At the end of a robot's forearm, this part carries a noodle knife that tips up 20° on the return stroke. It touches dough and comes off for washing. 800 a year.

Datum: the forearm tube's end and axis; x outward, z up, cutting toward −y.

- Tube: 16 x 16 x 1.5 mm, 1.5 mm inner corners, weld seam inside at the bottom; 5.5 mm hole on top at x −10.
- Knife spindle: on the x axis, 8 mm, reaching from x 34.2 back to 6.2, in two 10 x 10 mm polymer bushes.
- Cross pin in the spindle: 4 mm, at x 20, out to y 14.4. At y 9 an M5 thumb screw stops it from above, and a spring 4.8 mm wide and 10 mm long pushes from below.
- A noodle deflector lies on top at z 8, with 3.4 mm holes at x 9.5 and 30.5, y 9.
- Cutting force: 20 N at x 43, z −25.
- Nothing below z −20.

Shank, bearing bore, pin slot and threads all have to agree in position, so I mill them from one piece of 25 mm square 304 bar.

The shank is 12.6 mm wide with 2 mm corners, which clear the tube's. It is flush with the tube's top wall and leaves 0.7 mm at the bottom for the seam. One M5 screw pulls it up against the top wall.

The bore is 10 mm and 29.5 mm deep. That leaves a gap between the bushes for the pin, and 2 mm behind the inner one for a hook to pull it out. The cut loads the front bush sideways with 20 x 31.7/17.5 = 36 N.

The pin moves in a side slot, 4.4 mm wide, whose lower end stops it at 20°. The cut twists the spindle by 20 N x 25 mm, so the pin presses the thumb screw with about 55 N, and half of that comes on the front bush too. The spring needs more depth than the 16 mm body has, so a small boss reaches down to z −16, with an M6 thread for a closing screw.

CAD program (CadQuery, mm):

```python
"""Holder."""

import math
import cadquery as cq

HOLDER_L, HOLDER_Y, HOLDER_Z = 34, (-7, 18), (-8, 8)  # of 25 mm square bar
SPRING_BOSS, SPRING_BOSS_Z = 11, -16
SHANK_L, SHANK, SHANK_Z, SHANK_R, SHANK_LEAD = 28, 12.6, (-5.8, 6.5), 2, 1  # clears the tube's inside radii and, below, its seam
SHANK_SCREW_X = -10
SPINDLE_D = 8
SPINDLE_IN = 28
BUSH_D = 10
BUSH_BORE_L = SPINDLE_IN + 1.5
KNOB_X = 20
KNOB_Y = 9
TIP = 20  # degrees that the blade gives way on the return, until the pin meets the end of its slot: it rises 4 mm
PIN_D, PIN_L, PIN_THREAD = 4, 16, 5.6  # ISO 2342; unscrewed, it frees the spindle for washing
PIN_END = SPINDLE_D / 2 - PIN_THREAD + PIN_L
PIN_SLOT_W, PIN_SLOT_R, PIN_SLOT_Y = 4.4, 2.1, 2
PIN_SLOT_Z = (-round(PIN_END * math.sin(math.radians(TIP)) + PIN_D / 2 * math.cos(math.radians(TIP)), 1), 3)
FLINGER_SCREWS, FLINGER_THREAD = [(KNOB_X + s * 10.5, KNOB_Y) for s in (-1, 1)], 8
PITCH = {2.5: 0.45, 3: 0.5, 4: 0.7, 5: 0.8, 6: 1, 8: 1.25}
TAP_DRILL = {2.5: 2.05, 3: 2.5, 4: 3.3, 5: 4.2, 6: 5, 8: 6.8}


def stepped(plane, origin, d, depth, drill, drill_depth):
    """A blind hole down the plane's y axis, with a narrower end and the drill's point."""
    return (
        cq.Workplane(plane, origin=origin)
        .polyline([
            (0, 0),
            (d / 2, 0),
            (d / 2, -depth),
            (drill / 2, -depth),
            (drill / 2, -drill_depth),
            (0, -drill_depth - 0.3 * drill),
        ])
        .close()
        .revolve(360, (0, 0), (0, 1))
    )


def tapped(size, depth, start):
    """Blind threads, drilled three pitches deeper."""
    return stepped("XZ", start, size, depth, TAP_DRILL[size], depth + 3 * PITCH[size])


shank = (
    cq.Workplane("YZ", origin=(-SHANK_L, 0, sum(SHANK_Z) / 2))
    .rect(SHANK, SHANK_Z[1] - SHANK_Z[0])
    .extrude(SHANK_L)
    .edges("|X")
    .fillet(SHANK_R)
    .faces("<X")
    .edges()
    .chamfer(SHANK_LEAD)
)

spindle_bore = stepped(
    cq.Plane(origin=(0, 0, 0), xDir=(0, 1, 0), normal=(0, 0, -1)),
    (HOLDER_L, 0, 0),
    BUSH_D,  # H7
    BUSH_BORE_L,
    BUSH_D - 0.2,
    BUSH_BORE_L + 0.5,
) if False else (
    cq.Workplane("XY", origin=(HOLDER_L, 0, 0))
    .polyline([
        (0, 0),
        (0, BUSH_D / 2),  # H7
        (-BUSH_BORE_L, BUSH_D / 2),
        (-BUSH_BORE_L, BUSH_D / 2 - 0.1),
        (-BUSH_BORE_L - 0.5, BUSH_D / 2 - 0.1),
        (-BUSH_BORE_L - 0.5 - 0.3 * (BUSH_D - 0.2), 0),
    ])
    .close()
    .revolve(360, (0, 0), (1, 0))
)

pin_slot = (
    cq.Workplane("XZ", origin=(KNOB_X, HOLDER_Y[1], sum(PIN_SLOT_Z) / 2))
    .rect(PIN_SLOT_W, PIN_SLOT_Z[1] - PIN_SLOT_Z[0])
    .extrude(HOLDER_Y[1] - PIN_SLOT_Y)
    .edges("|Y")
    .fillet(PIN_SLOT_R)
)

knob = cq.Workplane("XY", origin=(KNOB_X, KNOB_Y, 0))

holder = (
    cq.Workplane("XY", origin=(0, HOLDER_Y[0], HOLDER_Z[0]))
    .box(HOLDER_L, HOLDER_Y[1] - HOLDER_Y[0], HOLDER_Z[1] - HOLDER_Z[0], centered=False)
    .union(
        cq.Workplane("XY", origin=(KNOB_X, KNOB_Y, SPRING_BOSS_Z))
        .circle(SPRING_BOSS / 2)
        .extrude(HOLDER_Z[0] - SPRING_BOSS_Z)
    )
    .union(shank)
    .cut(spindle_bore)
    .cut(pin_slot)
    .cut(knob.circle(5 / 2).extrude(HOLDER_Z[1]))
    .cut(knob.circle(6 / 2).extrude(SPRING_BOSS_Z))
)
for x, y in FLINGER_SCREWS:
    holder = holder.cut(tapped(3, FLINGER_THREAD, (x, y, HOLDER_Z[1])))
holder = holder.cut(
    cq.Workplane("XY", origin=(SHANK_SCREW_X, 0, SHANK_Z[1])).circle(5 / 2).extrude(-SHANK)
)

result = holder
```
